- Holds three planet gears still inside a mower's wheel hub, so that they drive the ring gear round them.
- Datum: the planets' outer faces; outward is positive.
- Planet pins: three, 5 m6, hardened, pressed in, on a radius of 21.6, 120° apart. Each gear is 8 wide, and its middle lies 4 inside the datum.
- Axle: ground to 8.00, with a flat 3.2 from its axis that begins at a shoulder 0.5 outward of the datum. The carrier goes on from the outer end and must not turn.
- Room: the hub's bearing boss begins at 7.5, and screw bosses stand outside a radius of 33.
- Load at peak: 111 N on each pin, 7.2 N m in all.
- Greased, sealed, up to perhaps 80 °C.
- 320,000 a year.

At 320,000 a year a flat plate with straight sides is made for sintering: one press stroke forms the outline and all four holes, those for the pins undersize at 4.5 mm.

The plate is a triangle with corners of 6.5 mm radius, centred on the pins. Each pin so has 4 mm of steel round it, and the corners reach only 28.1 mm out, clear of the bosses. It is 6 mm thick and fills 0.5 to 6.5 of the 7.5 mm of room.

The pins overhang. With 111 N acting 7.5 mm from the middle of its seat, a pin presses on the seat's edge with about 31 MPa, which the steel bears easily.

Sintered holes scatter too much for the pins' finer press fit, so the pin seats are drilled and reamed to 4.98 mm in a jig. The bore is 7.95 mm on the 8 mm axle: the press fit grips, the flat keys it, and the axle's shoulder sets its position.

CAD program (CadQuery, mm):

```python
"""Planet carrier.

Outward is +z; z = 0 is the plate's inner face, 0.5 outward of the planets' outer faces. CARRIER_Z counts from a zero 67 inside those faces.
"""

import math
import cadquery as cq

MODULE = 0.8
SUN = 18
PLANET = 36
PLANET_R = MODULE * (SUN + PLANET) / 2
PLANET_PIN_SEAT = 4.98


def d_bore(d, flat, z0, z1):
    """A round section with a flat at flat from the axis, toward -y."""
    x = math.sqrt((d / 2) ** 2 - flat**2)
    return (
        cq.Workplane("XY", origin=(0, 0, z0))
        .moveTo(-x, -flat)
        .lineTo(x, -flat)
        .threePointArc((0, d / 2), (-x, -flat))
        .close()
        .extrude(z1 - z0)
    )


CARRIER_Z = (67.5, 73.5)
CARRIER_FLAT = 3.2

carrier = (
    cq.Workplane("XY")
    .polygon(3, 2 * (PLANET_R + 13))
    .extrude(CARRIER_Z[1] - CARRIER_Z[0])
    .edges("|Z")
    .fillet(6.5)
    .polarArray(PLANET_R, 0, 360, 3)
    .circle(PLANET_PIN_SEAT / 2)
    .cutThruAll()
    .cut(d_bore(7.95, CARRIER_FLAT, -1, 8))
)

result = carrier
```
